A robot's plastic rear shell needs a hold near each upper corner. The bracket joins it to a horizontal plate inside.

Requirements, from the plate's top face and the point where the shell's screw meets the bracket:
- The shell's M4 screw comes from outside, about 18 mm below the plate's top. The shell there leans inward, so the screw's axis points about 20° above level.
- The plate has an M4 thread about 22 mm inboard of that point; the plate is 4 mm thick, and its edge stands 9 mm inside the shell's wall.
- The shell is formed plastic, and its wall varies by a millimetre or so.
- Load: 30 N, the whole shell's weight while other screws are out.
- The shell's screw must hold without a spanner behind it.
- 300 a year.

One strip of 2.5 mm steel, 16 mm wide, does the job: laser-cut, bent once and zinc-plated. The foot lies on the plate, and the leg runs down past the plate's edge. It is bent to the shell's slope, so the screw pulls the wall flat against it instead of dimpling it.

The shell's weight acts 22 mm from the foot's screw: 30 N x 22 mm on the 11.5 x 2.5 mm left beside the slot gives 55 MPa, far below the steel's yield.

The foot has a slot, 4 mm longer than its 4.5 mm width, pointing at the shell. The bracket can be set in or out before it is tightened, which takes up the variation of the forming. In the leg a drilled 5.4 mm hole takes a clinch nut, as 2.5 mm of steel would hold few turns of an M4 thread and nobody can reach behind.

The part in build123d (millimetres):

```python
"""High shell bracket."""

import math
from bisect import bisect
from build123d import *

SIDES = (-1, 1)  # left, right
DOWN = (Align.CENTER, Align.CENTER, Align.MAX)
CLEAR = {2.5: 2.9, 3: 3.4, 4: 4.5, 5: 5.5, 6: 6.6, 8: 9}  # ISO 273 clearance holes
CLINCH_HOLE = 5.4  # for M4 self-clinching nuts
BOND = 0.1  # gap between the shell's wall and the bracket
BODY = [(20, -233, 233, 238, 2.9), (80, -239, 240, 243, 2.9), (190, -240, 241, 245, 2.95), (320, -236, 232, 239, 2.9), (450, -224, 215, 224, 2.85),
        (590, -203, 187, 196, 2.75), (700, -183, 157, 172, 2.75), (790, -161, 132, 152, 2.75), (870, -132, 106, 124, 2.65)]
FRONT_FULLNESS, BODY_DRAFT = 2.2, 1.5
SEAM_X = -65
WALL = 4
LOW_SCREW_X, LOW_SCREW_Y, LOW_SCREW_Z = 98, 70, 86
MID_SCREW, HIGH_SCREW = (-84, 621), (56, 806)  # x, z
CHASSIS_Z = 53
CHASSIS_T = 5
CHASSIS_TOP = CHASSIS_Z + CHASSIS_T
PLATE_Z = 819
PLATE_T = 4
PLATE_TOP = PLATE_Z + PLATE_T
DECK_Z = (300, 590)
DECK_T = 3
BRACKET_T, BRACKET_WIDTH, BRACKET_FOOT, BRACKET_HOLE = 2.5, 16, 32, 22
BRACKET_REACH = 0.7 * BRACKET_WIDTH  # from its screw to where the curved shell rests on it


def row_at(rows, station):
    """The sizes at a station, on smooth curves through the rows."""
    k = min(max(bisect([row[0] for row in rows], station) - 1, 0), len(rows) - 2)
    step = rows[k + 1][0] - rows[k][0]
    t = (station - rows[k][0]) / step

    def slope(j, i):
        a, b, c = rows[max(j - 1, 0)], rows[j], rows[min(j + 1, len(rows) - 1)]
        if j in (0, len(rows) - 1):
            return (c[i] - a[i]) / (c[0] - a[0])
        before, after = b[0] - a[0], c[0] - b[0]
        return ((b[i] - a[i]) * after / before + (c[i] - b[i]) * before / after) / (before + after)

    return [(1 + 2 * t) * (1 - t) ** 2 * rows[k][i] + t * (1 - t) ** 2 * step * slope(k, i) + t * t * (3 - 2 * t) * rows[k + 1][i] + t * t * (t - 1) * step * slope(k + 1, i)
            for i in range(1, len(rows[0]))]


def polar(radius, degrees, centre=(0, 0)):
    return centre[0] + radius * math.cos(math.radians(degrees)), centre[1] + radius * math.sin(math.radians(degrees))


def body_level(point, end=None):
    """Below zero inside the body's skin, above zero outside. end: -1 for the front half, 1 for the rear."""
    front, back, half, fullness = row_at(BODY, point.Z)
    end = end or (1 if point.X > SEAM_X else -1)
    depth, n, run = (back - SEAM_X, fullness, point.X - SEAM_X) if end > 0 else (SEAM_X - front, FRONT_FULLNESS, SEAM_X - point.X)
    return ((max(run, 0) / depth) ** n + abs(point.Y / (half - run * math.tan(math.radians(BODY_DRAFT)))) ** n) ** (1 / n) - 1


def body_normal(point, end=None):
    return Vector(*(body_level(point + step, end) - body_level(point - step, end) for step in (Vector(0.1, 0, 0), Vector(0, 0.1, 0), Vector(0, 0, 0.1)))).normalized()


def crossing(level, start, way, reach=400):
    """Where a line from inside a skin leaves it."""
    low, high = 0, reach
    for _ in range(26):
        middle = (low + high) / 2
        low, high = (middle, high) if level(Vector(start) + Vector(way) * middle) < 0 else (low, middle)
    return Vector(start) + Vector(way) * low


def on_body(start, way):
    """The plane that touches the body's skin there: z points out, x lies level."""
    point = crossing(body_level, start, way)
    return Plane(point, x_dir=Vector(0, 0, 1).cross(body_normal(point)), z_dir=body_normal(point))


def on_front(z, y=0):
    return on_body((SEAM_X, y, z), (-1, 0, 0))


def on_side(x, z, side):
    return on_body((x, 0, z), (0, side, 0))


def sag(plane, radius):
    """How far the skin falls away from a touching plane, at that radius."""
    return max(-plane.to_local_coords(crossing(body_level, plane.from_local_coords((*polar(radius, angle), -20)), plane.z_dir, 40)).Z for angle in range(0, 360, 15))


def drill(points, diameter, depth=None, plane=Plane.XY):
    """Holes into the part being built, down from a plane; right through if no depth is given."""
    with Locations(*[plane.location * Pos(*point) for point in points]):
        Cylinder(diameter / 2, depth or 600, align=DOWN if depth else Align.CENTER, mode=Mode.SUBTRACT)


def folded(path, thickness):
    """The section of a bent strip along its middle line (x, z); the inner radius is one thickness."""
    with BuildSketch(Plane.XZ) as section:
        with BuildLine():
            FilletPolyline(*path, radius=1.5 * thickness)
        trace(line_width=thickness)
    return section.sketch


BRACKETS = {"Low": ([on_front(LOW_SCREW_Z, side * LOW_SCREW_Y) for side in SIDES] + [on_side(LOW_SCREW_X, LOW_SCREW_Z, side) for side in SIDES], CHASSIS_TOP),
            "Middle": ([on_side(*MID_SCREW, side) for side in SIDES], DECK_Z[1] + DECK_T), "High": ([on_side(*HIGH_SCREW, side) for side in SIDES], PLATE_TOP)}


def bracket_shape(level):
    """The middle line of a shell bracket, and the plane of its screw."""
    skins, foot_z = BRACKETS[level]
    skin = skins[-1]
    tilt = math.degrees(math.asin(skin.z_dir.Z))
    rise = skin.origin.Z - skin.z_dir.Z * (WALL + BOND + sag(skin, BRACKET_REACH)) - foot_z
    x, z = polar(-BRACKET_T / 2, tilt, (0, rise))
    corner = (x + (z - BRACKET_T / 2) * math.tan(math.radians(tilt)), BRACKET_T / 2)
    path = [(-BRACKET_FOOT, BRACKET_T / 2), corner, polar(math.copysign(8, rise), 90 + tilt, (x, z))]
    return path, Plane((0, 0, rise), x_dir=(0, 1, 0), z_dir=(polar(1, tilt)[0], 0, polar(1, tilt)[1]))


level = "High"

path, seat = bracket_shape(level)
with BuildPart() as bracket:
    extrude(folded(path, BRACKET_T), amount=BRACKET_WIDTH / 2, both=True)
    drill([(0, 0)], CLINCH_HOLE, BRACKET_T + 2, seat.offset(1))
    with BuildSketch():
        with Locations((-BRACKET_HOLE, 0)):
            SlotCenterToCenter(4, CLEAR[4])
    extrude(amount=BRACKET_T, mode=Mode.SUBTRACT)

result = bracket.part
```
